- What it does: the outer layer of a two-layer flexible tube that carries torque between two shaft hubs while their axes are slightly out of line.
- Datum: the inner face of the first hub, z = 0, on the shaft axis. The second hub's face is at z = 28.
- Hub seats: each is 8 mm deep behind its face, with a 47.05 mm pilot over the deepest 2 mm, widening to 47.8 mm at the mouth. This part is bonded into both with epoxy. Keep 0.5 mm clear of each floor.
- Inner layer: equally thick, nested in this part and following its shape. It is joined to this part inside both seats and takes half the torque.
- Torque: 135 Nm static on the pair, so 67.5 Nm here; 68 Nm running on the pair.
- Movement, reversing every turn: 2 degrees and 0.25 mm parallel. Also 0.5 mm axial each way. Nothing may touch.
- Room: an 80 mm housing bore.
- Oil mist, -20 to 80 °C.
- Quantity: 1,500 a year.

Bending stress rises with thickness and torque needs section, so the wall is a compromise: 0.25 mm. At the 46.75 mm mean diameter of cuffs and roots, 67.5 Nm gives 2 x 67.5 / (π x 0.04675² x 0.00025) = 79 MPa of shear, or 136 von Mises. Annealed 304 yields at about 205.

Four deep folds at 6 mm pitch give the softness. They rise from 47 mm at the cuffs to 70 mm at the crests, with outside radii of 1.8 mm at the crests and 1.2 mm at the roots. That leaves 2.4 mm between folds, while full angle, axial and parallel travel together close about 2.3 mm at the rim.

The crests are stretched by half, which calls for a ductile steel. The part is spun as a seamless cup, annealed, slipped over the inner layer's plain cup, and rolled into folds with it. The ends are then parted off.

Plain 9.5 mm cuffs, 47 mm across, enter each seat by 7.5 mm and leave 2 mm free before the first bend.

CAD program (OpenSCAD, mm):

```openscad
// Bellows. The outer ply.
// z runs from the edge of the first cuff, inside the first hub; that hub's inner face, the brief's z = 0, is at z = 7.5 here.

$fn = 180;
ARC_STEP = 7.5;  // degrees per facet of a fold's arcs

OUTER_D = 70;
LENGTH = 93;
HUB_L = 32.5;
FOLDS = 4;
FOLD_PITCH = 6;
CREST_R = 1.3;  // inside a crest
BELLOWS_ID = 46;
PLY = 0.25;  // +0/-0.02 at cuffs and roots; folding thins the crests and hardens the folds; seamless
WALL = 2 * PLY;
SEAT_DEPTH = 8;
END_GAP = 0.5;  // the cuff's edge stays off the floor, which catches spare epoxy
SEAT_Z = HUB_L - SEAT_DEPTH;
CUFF_Z = SEAT_Z + END_GAP;
BELLOWS_L = LENGTH - 2 * CUFF_Z;
CUFF_L = (BELLOWS_L - FOLDS * FOLD_PITCH) / 2;
ROOT_R = FOLD_PITCH / 2 - CREST_R;
FLANK = (OUTER_D - BELLOWS_ID) / 2 - WALL - CREST_R - ROOT_R;

ROOT_X = BELLOWS_ID / 2 + ROOT_R;  // centres of the root arcs
CREST_X = ROOT_X + FLANK;  // centres of the crest arcs

function arc(x, z, r, angles) = [for (a = angles) [x + r * cos(a), z + r * sin(a)]];

// One fold, from root to root, without its last point, where the next fold starts.
function fold(z, under) = concat(
    arc(ROOT_X, z, ROOT_R - under, [180 : -ARC_STEP : 90]),
    arc(CREST_X, z + FOLD_PITCH / 2, CREST_R + under, [-90 : ARC_STEP : 90]),
    arc(ROOT_X, z + FOLD_PITCH, ROOT_R - under, [270 : -ARC_STEP : 180 + ARC_STEP])
);

// The inside of a ply that has so much wall under it, as (radius, length): a cuff, the U-shaped folds, a cuff.
function ply_inside(under) = concat(
    [[BELLOWS_ID / 2 + under, 0]],
    [for (i = [0 : FOLDS - 1]) each fold(CUFF_L + i * FOLD_PITCH, under)],
    [
        [BELLOWS_ID / 2 + under, BELLOWS_L - CUFF_L],
        [BELLOWS_ID / 2 + under, BELLOWS_L]
    ]
);

function reverse(points) = [for (i = [len(points) - 1 : -1 : 0]) points[i]];

module ply(under) {
    rotate_extrude()
        polygon(concat(ply_inside(under), reverse(ply_inside(under + PLY))));
}

under = PLY;

ply(under);
```
